Wanted: the hard body of the lower grip on sheet-metal snips. Positions are from the handle's pivot, x toward the butt and y away from the other grip.

1. It pushes onto a steel channel 16 mm wide with its back at y = 18.5. The open edges lie at y = 5.7 (x = 65), 11.5 (x = 103) and 12.6 (x = 135, the end).
2. Barbs 0.7 mm high and 6 mm long, on both edges from x = 110, are there to retain it.
3. It holds the foot of a plastic hanging loop, 7 mm thick and centred, from x = 138 to 165. A slot 4 mm wide runs through the foot from (143, 15.8) to (160, 21.8). The loop may be tugged with 50 N.
4. A soft skin covers the hand areas, 1.5 mm thick, or 2 mm on any guard. It must not peel.
5. Fingertips need everything from x = 105 to 135 to stay above y = 7.
6. Gloved hands press with 350 N and must not slip forward.

200,000 a year.

The loop decides the process: I mould this core in polypropylene round the loop's foot. The plastic runs through the foot's slot and locks it, so no pin or glue is needed. The soft skin is the second shot.

A slide forms the channel's pocket, 0.1 mm tight on back and edges, with drafted sides and a pinching rib on each. The barbs snap into a window 4 mm high.

Behind the channel's end the grip would be a solid lump. Six flutes, 2.5 mm wide, hollow it from both sides and key the skin. They leave a 10 mm web, which covers the 7 mm loop by 1.5 mm on each side.

The finished grip is 23 mm wide at its middle, and its belly lies near y = 9 where the fingertips close. Toward the butt it curves outward. A horn at the front, up to about y = 32 under the skin, stops the hand. A 2.5 mm slot through the horn keys its skin.

The part in FreeCAD (millimetres):

```python
"""Lower grip core."""

import math
import FreeCAD as App
import Part
from FreeCAD import Vector

SHUT = -14
SPLAY, SHEET, BEND_R, WIDTH = 6, 1.5, 2.5, 16
BACK_Y = 18.5
SHUT_STOP = (38, 44)
TAIL = [(65, 5.7, 40), (103, 11.5, 20), (110, 11.7, 0.2)]
LOWER_END = 135
END_Y = 12.6
BARB, BARB_L, BARB_PLAY, WINDOW_H = 0.7, 6, 0.3, 4  # on each cheek's edge, to keep the grip on
LOWER_GRIP = [((72, 4), (59, 21.5), 11.5, 9), ((86, 6.3), (80, 23), 11.5, 9), ((105, 8.8), (104, 23.5), 11.5, 9),
              ((122, 8.8), (121, 24), 11.5, 9), ((136, 9.3), (134, 25), 11.5, 9), ((152, 13), (149, 27.5), 11, 9),
              ((170, 19), (167.5, 33), 10.5, 8)]
CROWN, CROWN_R, BELLY_R, BUTT_R = 0.3, 50, 3.3, 3
COLLAR, COLLAR_R, COLLAR_PROUD = 2.7, 0.9, 0.4
GROOVE_W, GROOVE_DEPTH = 0.7, 0.4  # behind each collar
GRIP_DRAFT, END_R = 1, 200
LOWER_HORN = [(16, 63.5, 78, 7.5), (27, 63.5, 73, 5.5), (34.3, 63.5, 70.5, 4)]
HORN_R, HORN_BLEND = 2.2, 5
LOOP = [(138, 11, 0.6), (152, 7, 25), (161, 7.5, 10), (167.5, 10, 1.5), (166.3, 16, 6), (167, 19.5, 0.6), (165.3, 20.5, 1),
        (165, 28.3, 3), (138, 21.3, 1.5)]
LOOP_EYE = [(148, 11, 0.4), (157.5, 10, 8), (165, 11.5, 1.8), (163.7, 16.3, 2)]
LOOP_WINDOW, LOOP_WINDOW_W = [(143, 15.8), (160, 21.8)], 4
LOOP_W, LOOP_R, NICK, NICK_W = 7, 0.5, (159, 9), 0.6
LOWER_PAD = [(59, 40, 0), (62, 23, 5), (69, 17, 10), (77, 9, 2), (102, 13, 100), (137, 13.3, 40), (165, 22, 2), (163, 40, 0)]
SKIN, HORN_SKIN = 1.5, 2
FLUTE_W, FLUTE_PITCH, FLUTE_Y = 2.5, 5, 20.6
LOWER_FLUTES = (139, 6, 10)
HORN_SLOT = [(68.7, 23), (67.9, 26.5)]  # through the lower horn's core
LOWER_FAR = 1
GRIP_TIGHT, POCKET_DRAFT, RIB_Y, RIB_W = 0.1, 0.6, 13.7, 1.2


def turned(x, y, angle):
    """A point turned about the origin."""
    c, s = math.cos(math.radians(angle)), math.sin(math.radians(angle))
    return x * c - y * s, x * s + y * c


STOP_LAND = [(*turned(x, 0, -SPLAY - SHUT / 2), 10) for x in SHUT_STOP]


def between(a, b):
    """The upright plane whose x runs from point a toward point b."""
    way = (Vector(*b) - Vector(*a)).normalize()
    up = Vector(0, 0, 1)
    return App.Placement(Vector(*a), App.Rotation(way, up, way.cross(up), "XYZ"))


def outline(corners, plane=App.Placement(), grow=0):
    """A closed wire round counter-clockwise corners (x, y, radius), offset outward by grow."""
    points = [Vector(x, y, 0) for x, y, _ in corners]
    rounds = []
    for i, (_, _, r) in enumerate(corners):
        into = (points[i] - points[i - 1]).normalize()
        out = (points[(i + 1) % len(points)] - points[i]).normalize()
        turn = math.atan2(into.cross(out).z, into.dot(out))
        corner = points[i] + (into - out) * (grow / math.sin(turn))
        if r > 0:
            r += grow if turn > 0 else -grow
        reach = r * math.tan(abs(turn) / 2)
        middle = corner + (out - into).normalize() * (r / math.cos(turn / 2) - r)
        rounds.append([plane.multVec(p) for p in (corner - into * reach, middle, corner + out * reach)])

    edges = []
    last = rounds[-1][2]
    for start, middle, end in rounds:
        edges.append(Part.LineSegment(last, start).toShape())
        if (end - start).Length > 1e-6:
            edges.append(Part.Arc(start, middle, end).toShape())
        last = end
    return Part.Wire(edges)


def slot(ends, width, grow=0):
    a, b = (Vector(x, y, 0) for x, y in ends)
    along = (b - a).normalize() * (width / 2 + grow)
    aside = Vector(-along.y, along.x, 0)
    return Part.Wire([
        Part.LineSegment(a + aside, b + aside).toShape(),
        Part.Arc(b + aside, b + along, b - aside).toShape(),
        Part.LineSegment(b - aside, a - aside).toShape(),
        Part.Arc(a - aside, a - along, a + aside).toShape(),
    ])


def smooth_loft(wires):
    """A smooth solid through closed wires."""
    return Part.makeLoft(wires, True, False, False, 8)


def drafted(profile, half, angle):
    """A profile, given as a function of its growth, drawn out to both sides of z = 0, with draft."""
    grow = -half * math.tan(math.radians(angle))
    wires = [profile(g).translated(Vector(0, 0, z)) for g, z in ((grow, -half), (0, 0), (grow, half))]
    return Part.makeLoft(wires, True, True)


def section(belly, back, half, r, grow=0):
    """A grip's cross-section: a slightly crowned belly, flat sides and a round back."""
    w, h, low = half + grow, math.dist(belly, back) + grow, CROWN - grow
    side = [(low, w, BELLY_R + grow), (h, w, r + grow)]
    return outline([(-grow, 0, CROWN_R), *((x, -y, r) for x, y, r in side), *side[::-1]], between(belly, back))


def drawn_forward(wire, length):
    """A section drawn out along -x."""
    return Part.Face(wire).extrude(Vector(-length, 0, 0))


def end_crown(row, offset):
    """A large drum that gives an end face its draft."""
    drum = Part.makeCylinder(END_R, 2 * END_R)
    # the drum's axis lies along the section's x, its seam out to the side
    lying = App.Placement(Vector(-END_R, 0, offset), App.Rotation(Vector(1, 1, 1), 120))
    drum.Placement = between(*row[:2]) * lying
    return drum


def horn(rows, skin=0):
    wires = []
    for y, front, rear, half in rows:
        centre = Vector((front + rear) / 2, y - skin, 0)
        ellipse = Part.Ellipse(
            centre + Vector(0, 0, skin - half), centre + Vector((rear - front) / 2 - skin, 0, 0), centre
        )
        wires.append(Part.Wire([ellipse.toShape()]))
    return smooth_loft(wires)


def barb_window(far):
    """Both barbs snap into it; it opens to the far side"""
    x, y, _ = TAIL[-1]
    depth = WIDTH + BARB_L
    spread = depth * math.tan(math.radians(POCKET_DRAFT))
    corner_x, corner_y = x - BARB_PLAY, y - BARB - BARB_PLAY
    start = -far * (WIDTH / 2 + BARB)
    wires = []
    for z, grow in ((start, 0), (start + far * depth, spread)):
        x1, x2 = corner_x - grow, corner_x + BARB_L + grow
        y1, y2 = corner_y - grow, corner_y + WINDOW_H + grow
        wires.append(Part.makePolygon([Vector(x1, y1, z), Vector(x2, y1, z), Vector(x2, y2, z), Vector(x1, y2, z),
                                       Vector(x1, y1, z)]))
    return Part.makeLoft(wires, True, True)


def grip(rows, horn_rows, far):
    """A grip's outer form: body, guard horn, and a collar with a groove behind it."""
    body = smooth_loft([section(*row) for row in rows]).common(end_crown(rows[-1], -END_R - 0.1))
    butt = [edge for face in body.Faces if isinstance(face.Surface, Part.Cylinder) for edge in face.Edges]
    body = body.makeFillet(BUTT_R, butt)

    guard = horn(horn_rows)
    tip = max(guard.Faces, key=lambda face: face.CenterOfMass.y)
    guard = guard.makeFillet(HORN_R, tip.Edges)
    (y, front, rear, half), (above, *_) = horn_rows[:2]
    root = App.BoundBox(front - 1, y, -half - 1, rear + 1, above, half + 1)
    body = body.fuse(guard)
    body = body.makeFillet(HORN_BLEND, [edge for edge in body.Edges if root.isInside(edge.BoundBox)])

    collar = (
        drawn_forward(section(*rows[0], grow=COLLAR_PROUD), 2 * COLLAR)
        .translated(Vector(-GROOVE_W, 0, 0))
        .common(end_crown(rows[0], END_R - COLLAR))
    )
    rims = [edge for edge in collar.Edges if abs(edge.tangentAt(edge.FirstParameter).x) < 0.99]
    collar = collar.makeFillet(COLLAR_R, rims)
    return (
        body.fuse(drawn_forward(section(*rows[0], grow=-GROOVE_DEPTH), COLLAR))
        .fuse(collar)
        .cut(barb_window(far))
    )


def make_hanging_loop():
    loop = drafted(lambda grow: outline(LOOP, grow=grow), LOOP_W / 2, GRIP_DRAFT)
    sides = [face for face in loop.Faces if abs(face.CenterOfMass.z) > LOOP_W / 2 - 0.01]
    loop = (
        loop.makeFillet(LOOP_R, [edge for face in sides for edge in face.Edges])
        .cut(drafted(lambda grow: outline(LOOP_EYE, grow=grow), LOOP_W / 2, -GRIP_DRAFT))
        .cut(drafted(lambda grow: slot(LOOP_WINDOW, LOOP_WINDOW_W, grow), LOOP_W / 2, -GRIP_DRAFT))
    )
    x, y = NICK
    for z in (LOOP_W / 2, -LOOP_W / 2):
        corner = Vector(x - NICK_W / 2, y - LOOP_W / 4, z - NICK_W)
        loop = loop.cut(Part.makeBox(NICK_W, LOOP_W / 2, 2 * NICK_W, corner))
    return loop


def bed(rows, horn_rows, flutes, end):
    """A core's form under its skin. Behind the handle's end the flutes run deeper."""
    first, count, web = flutes
    places = [first + n * FLUTE_PITCH for n in range(count)]
    spread = WIDTH * math.tan(math.radians(GRIP_DRAFT))
    ends = [(0, FLUTE_W / 2), (0, 2 * WIDTH - FLUTE_W / 2)]
    flute = Part.makeLoft([
        slot(ends, FLUTE_W).translated(Vector(0, 0, web / 2)),
        slot(ends, FLUTE_W, spread).translated(Vector(0, 0, web / 2 + WIDTH)),
    ], True, True)
    pair = (flute, flute.mirror(Vector(0, 0, 0), Vector(0, 0, 1)))
    body = smooth_loft([section(*row, grow=-SKIN) for row in rows])
    body = body.fuse(horn(horn_rows, HORN_SKIN))
    for x in places:
        for side in pair:
            body = body.cut(side.translated(Vector(x, END_Y if x > end else FLUTE_Y, 0)))
    return body


def lower_zone():
    return (
        drafted(lambda grow: outline(LOWER_PAD, grow=grow), WIDTH, -GRIP_DRAFT)
        .cut(bed(LOWER_GRIP, LOWER_HORN, LOWER_FLUTES, LOWER_END))
        .fuse(drafted(lambda grow: slot(HORN_SLOT, FLUTE_W, grow), WIDTH / 2, -GRIP_DRAFT))
    )


def pocket(end):
    """A channel's pocket: it wedges on the back and the edges, and a rib on each drafted side pinches the cheek."""
    top, half, r = BACK_Y - GRIP_TIGHT, WIDTH / 2 - GRIP_TIGHT, BEND_R + SHEET - GRIP_TIGHT
    wires = []
    for x, y, *_ in (STOP_LAND[-1], *TAIL, (end, END_Y)):
        low, w = y + GRIP_TIGHT, half + (end - x) * math.tan(math.radians(POCKET_DRAFT))
        plane = between((x, 0), (x, 1))
        wires.append(outline([(low, -w, 0), (top, -w, r), (top, w, r), (low, w, 0)], plane))
    body = Part.makeLoft(wires, True, True)
    for z in (half + RIB_W, -half - RIB_W):
        rib = Part.makeBox(2 * end, RIB_W, 2 * RIB_W, Vector(0, RIB_Y - RIB_W / 2, z - RIB_W))
        body = body.cut(rib.rotated(Vector(end, RIB_Y, 0), Vector(0, 0, 1), POCKET_DRAFT))
    return body.removeSplitter()


result = (
    grip(LOWER_GRIP, LOWER_HORN, LOWER_FAR)
    .cut(lower_zone())
    .cut(pocket(LOWER_END))
    .cut(make_hanging_loop())
)
Part.show(result)
```
